- Seals the joint between a pump's suction chamber and the priming vessel that stands on it.
- Both have an 80 mm bore on the same axis, which must stay clear.
- Vessel foot: 166 mm across. The chamber's flange below is wider.
- Six M10 bolts pass through on a 116 mm circle.
- The tightened faces stand 2 mm apart.
- Vacuum of 0.85 bar while priming. A leak here stops the pump from drawing water.
- Flood water with traces of oil and fuel; 60 a year.

Air must not creep in, so the gasket covers the whole foot: 166 mm outside, and 80 mm inside to stay flush with the bore. NBR stands the oil and fuel that float on flood water.

The sheet is 2.5 mm thick. In a 2 mm gap it is squeezed by a fifth, which fills small marks in the milled faces.

Six 11 mm holes let the M10 bolts through and keep the ring centred. Between each hole and the bore 12.5 mm of rubber remain, and 19.5 mm toward the outside, so a bolt hole doesn't become a leak path. The piece is flat and cut from sheet in one go.

The part in CadQuery (millimetres):

```python
"""Riser gasket."""

import math
import cadquery as cq

CLEAR = {4: 4.5, 6: 6.6, 8: 9, 10: 11, 12: 13.5, 16: 17.5, 20: 22}
GASKET_SHEET = 2.5


def polar(radius, angle):
    return radius * math.cos(math.radians(angle)), radius * math.sin(math.radians(angle))


def bolt_circle(count, pcd, first=None):
    """Evenly spaced points; they straddle the x axis unless the first angle is given."""
    return [polar(pcd / 2, (180 / count if first is None else first) + 360 * k / count) for k in range(count)]


RISER_BORE = 80
RISER_BOLTS = bolt_circle(6, 116)


result = (
    cq.Workplane("XY")
    .circle(166 / 2)
    .circle(RISER_BORE / 2)
    .pushPoints(RISER_BOLTS)
    .circle(CLEAR[10] / 2)
    .extrude(GASKET_SHEET)
)
```
